We're after a handle for the drawers of a white, traditional bedroom chest: dark, with some ornament, two to a drawer and 200,000 a year.

It stands on a flat panel, over a 4.5 mm hole. An M4 x 20 screw comes through from behind and sticks out 8 mm. A frame 9 mm proud surrounds the panel; its nearest edge is 64 mm from the handle's centre line, and fingers must fit between. Taking the panel's face as datum, the chest's top overhangs by 29, and the handle should stay behind that edge so that nobody catches on it.

A drawer is often pulled by one handle alone; reckon with 44 N, straight out or at an angle, several times a day for years. Hands are sometimes damp.

Fine ornament in this number suits die-cast zinc, tumbled, then painted nearly black. The knob is 28 mm across and 19.5 high, well behind the top's edge. Its rim stands 13 mm off the panel, which gives fingertips a hold.

The relief is a rosette of 16 petals and a rim of 36 beads, all facing outwards, so a die that parts at the rim releases it. Behind, the dome is hollow with walls of 2.4 mm at the crown, thinning to 1.8 at the rim; a solid one would be heavier and slower to cool. The stem widens from 10 to 11 mm towards the dome, and the hollow narrows that way, which gives the draft. At its foot the stem covers the panel's hole.

A tapered core leaves a hole in the stem, which is drilled to 3.3 mm, 13 deep, and tapped M4 for 10. The screw engages 8 mm, twice its diameter, and can't bottom before it is tight.

The model, in FreeCAD:

```python
"""Knob."""

import math

import FreeCAD as App
import Part
from FreeCAD import Vector

KNOB_D, RIM_Z, RIM_H, STEM_D = 28, 13, 1.8, 10
BEADS, BEAD_R, BEAD_RING = 36, 1, 12.6
DOME_R, FIELD_R, FIELD_Z = 11.4, 9, 18.3
WELL_R, WELL_Z, BOSS_R = 3.6, 17, 1.8  # the dimple in the middle, and the bead in it
PETALS, PETAL_R, PETAL_FROM, PETAL_TO = 16, 1.3, 3.9, 7.5
KNOB_WALL, KNOB_CORE_D, KNOB_CORE_L = 2.4, 3.1, 12.5
KNOB_THREAD, KNOB_TAP_DRILL, KNOB_TAP, KNOB_DRILL = 4, 3.3, 10, 13  # M4


def revolve_profile(points, radius, axis_point, axis):
    """Revolve a profile of (x, z) points, closed by an arc that bulges to the right of its path."""
    points = [Vector(x, 0, z) for x, z in points]
    start, end = points[-1], points[0]
    chord = end - start
    sag = radius - math.sqrt(radius**2 - (chord.Length / 2) ** 2)
    bulge = Vector(chord.z, 0, -chord.x).normalize() * sag
    arc = Part.Arc(start, (start + end) * 0.5 + bulge, end).toShape()
    wire = Part.Wire(Part.makePolygon(points).Edges + [arc])
    return Part.Face(wire).revolve(axis_point, axis, 360)


def make_knob_blank():
    """The knob as cast: a hollow-backed dome with a rosette and a beaded rim, on a tapered stem."""
    rim, ceiling = KNOB_D / 2, FIELD_Z - KNOB_WALL
    knob = revolve_profile(
        [(FIELD_R, FIELD_Z), (WELL_R, FIELD_Z), (WELL_R - 1, WELL_Z), (0, WELL_Z),
         (0, KNOB_CORE_L), (KNOB_CORE_D / 2 - 0.35, KNOB_CORE_L), (KNOB_CORE_D / 2, 0), (STEM_D / 2, 0),
         (STEM_D / 2 + 0.5, ceiling), (FIELD_R - 0.5, ceiling), (DOME_R - 1, RIM_Z),
         (rim, RIM_Z), (rim - 0.1, RIM_Z + RIM_H), (DOME_R, RIM_Z + RIM_H)],
        6, Vector(0, 0, 0), Vector(0, 0, 1),
    )
    edges = [e for e in knob.Edges
             if not e.Degenerated and isinstance(e.Curve, Part.Circle) and abs(e.Curve.Center.z - ceiling) < 0.1]
    knob = knob.makeFillet(1, edges)

    boss = Part.makeSphere(BOSS_R, Vector(0, 0, WELL_Z - 0.1))
    beads = []
    for i in range(BEADS):
        a = math.radians(i * 360 / BEADS)
        center = Vector(BEAD_RING * math.cos(a), BEAD_RING * math.sin(a), RIM_Z + RIM_H - 0.2)
        beads.append(Part.makeSphere(BEAD_R, center))

    # drawn from the tip inwards along the underside, so the round end bulges outwards
    petal_z = FIELD_Z - 0.15
    tip = Vector(PETAL_TO + PETAL_R, 0, petal_z)
    shoulder = Vector(PETAL_TO, 0, petal_z + PETAL_R)
    middle = Vector(PETAL_TO + PETAL_R * math.sqrt(0.5), 0, petal_z + PETAL_R * math.sqrt(0.5))
    outline = Part.makePolygon([tip, Vector(PETAL_FROM, 0, petal_z),
                                Vector(PETAL_FROM + 0.3, 0, petal_z + 0.5), shoulder])
    wire = Part.Wire(outline.Edges + [Part.Arc(shoulder, middle, tip).toShape()])
    petal = Part.Face(wire).revolve(Vector(0, 0, petal_z), Vector(1, 0, 0), 360)
    petals = [petal.rotated(Vector(0, 0, 0), Vector(0, 0, 1), i * 360 / PETALS) for i in range(PETALS)]
    return knob.multiFuse([boss] + beads + petals)


result = (
    make_knob_blank()
    .cut(Part.makeCylinder(KNOB_THREAD / 2, KNOB_TAP))
    .cut(Part.makeCylinder(KNOB_TAP_DRILL / 2, KNOB_DRILL))
    .removeSplitter()
)
Part.show(result)
```
